This shaft joins a lever inside a switch box to the ON/OFF pointer outside, so that both turn together through 30°. All depths are from the end wall's outer face. A bush with a 16 mm bore runs from the face to 24.8 mm inside. The lever, 3 mm thick, occupies 25 to 28 mm inside; its hole is 16.1 mm with two flats 10.2 mm apart, and an M6 bolt with an 18 mm washer clamps it. The pointer is 2 mm sheet with a 10.2 mm centre hole and takes two M4 x 6 screws at 13 mm radius, on a diameter turned 116° counterclockwise from the flats, seen from outside. Indoors and dry, 8,000 operations, 1,500 shafts a year.

Everything but the flats and the pointer's screw holes is round and on one axis, so the shaft is turned from free-cutting bar. It goes in from outside, and the lever is added from within.

The journal is 15.9 mm, for 0.1 mm of play in the bush. At its inner end two milled flats, 10 mm apart, fix the lever's angle. They are 2.8 mm long against the lever's 3 mm, so the washer presses on the lever and not on the shaft's end. The M6 thread is 12 mm deep.

Outside, a 36 mm flange keeps the shaft from sliding inward and carries the pointer. It is 4.5 mm thick because the screws reach 4 mm past the pointer; in a thinner one they could come through and scrape the wall. The 36 mm leaves 3 mm of metal outside the M4 threads. A 10 mm spigot, 2 mm high, centres the pointer and ends flush with it. There is a 6 mm blind hole in its face. The finish is zinc.

CAD program (CadQuery, mm):

```python
"""Pointer shaft."""

from math import cos, radians, sin
import cadquery as cq

PLATE = 3
JOURNAL = 16
FLATS = 10
RUN, PLAY = 0.1, 0.2  # play of a turned fit, and gaps endwise
POINTER_T = 2
POINTER_SCREW_R = 13
POINTER_SCREW_ANGLE = 116
HUB_D, HUB_SPIGOT, HUB_TOP, LEVER_Z = 36, 10, 4.7, -28


def polar(r, angle):
    return (r * cos(radians(angle)), r * sin(radians(angle)))


POINTER_SHAFT = [LEVER_Z + PLAY, (JOURNAL - RUN, PLAY), (HUB_D, HUB_TOP), (HUB_SPIGOT, HUB_TOP + POINTER_T)]
THREAD_L, TAP_DRILL_L = 12, 15  # M6 in the inner end


def turned(steps, edge=0.3):
    piece = cq.Workplane("XY")
    z = steps[0]
    for d, top in steps[1:]:
        piece = piece.union(cq.Workplane("XY", origin=(0, 0, z)).circle(d / 2).extrude(top - z))
        z = top
    return piece.faces(">Z").edges().chamfer(edge)


def flatted_shaft(steps, flats):
    shaft = turned(steps)
    for across, top in flats:
        y = (across + HUB_D) / 2
        shaft = shaft.cut(
            cq.Workplane("XY", origin=(0, 0, steps[0]))
            .pushPoints([(0, -y), (0, y)])
            .rect(HUB_D, HUB_D)
            .extrude(top - steps[0])
        )
    return (
        shaft.faces("<Z").workplane().hole(6, THREAD_L)
        .faces("<Z").workplane().hole(5, TAP_DRILL_L)
    )


POINTER_FLATS = [(FLATS, LEVER_Z + PLATE)]
POINTER_SCREWS = [polar(side * POINTER_SCREW_R, POINTER_SCREW_ANGLE) for side in (-1, 1)]
HUB_HOLE = (6, 10)

result = (
    flatted_shaft(POINTER_SHAFT, POINTER_FLATS)
    .faces(">Z").workplane()
    .pushPoints(POINTER_SCREWS)
    .hole(4)  # M4
    .faces(">Z").workplane()
    .hole(*HUB_HOLE)
)
```
